Inductive switches, 12 mm across, tell a control where the two axes of a machine table stand, and each axis carries a target for them on two M6 threads 20 apart along its path. On the tilt axis it sits on a journal's end face at radius 137.5, the switch faces stand 18.75 from that face, and the two end-of-travel switches, 120 degrees either side of its middle position, must see nothing until 110. On the rotary axis it sits in oil on a wheel's face at radius 280, and a switch centred 12 from that face reads its outer side and keeps outside a radius of 291.3; both pass at 30 degrees a second, and 40 targets are needed a year.

One block serves both places. At 110 degrees its middle is still 10 degrees from the switch's, which is 24 mm at radius 137.5. Less the switch's own 6 mm, half the block may be 18, so it is 36 long. A height of 18 leaves a gap of 0.75 under the tilt switches. A width of 20 puts the outer side at radius 290 and its corners at 290.6, which leaves about 0.75 on the rotary axis too.

An inductive switch wants steel, so I mill it from C45, tumble it and blacken it against rust. The two M6 heads are sunk 6, their full height, and lie flush: they pass under the switches, and a proud head would strike them while a deep hole could break the signal.

CAD program (CadQuery, mm):

```python
"""Dog."""

import cadquery as cq

DOG_L = 36
DOG_W = 20
DOG_H = 18
CLEARANCE = {3: 3.2, 5: 5.5, 6: 6.6, 8: 9, 10: 11, 12: 13.5, 16: 17.5, 20: 22}
COUNTERBORE = {5: 10, 6: 11, 8: 15, 10: 18, 12: 20, 16: 26, 20: 33}

DOG_BOLTS = [(0, 10), (0, -10)]

dog = (
    cq.Workplane("XY")
    .box(DOG_W, DOG_L, DOG_H, centered=(True, True, False))
    .faces(">Z")
    .workplane()
    .pushPoints(DOG_BOLTS)
    .cboreHole(CLEARANCE[6], COUNTERBORE[6], 6)  # the heads lie flush, as they pass under the tilt switches
)

result = dog
```
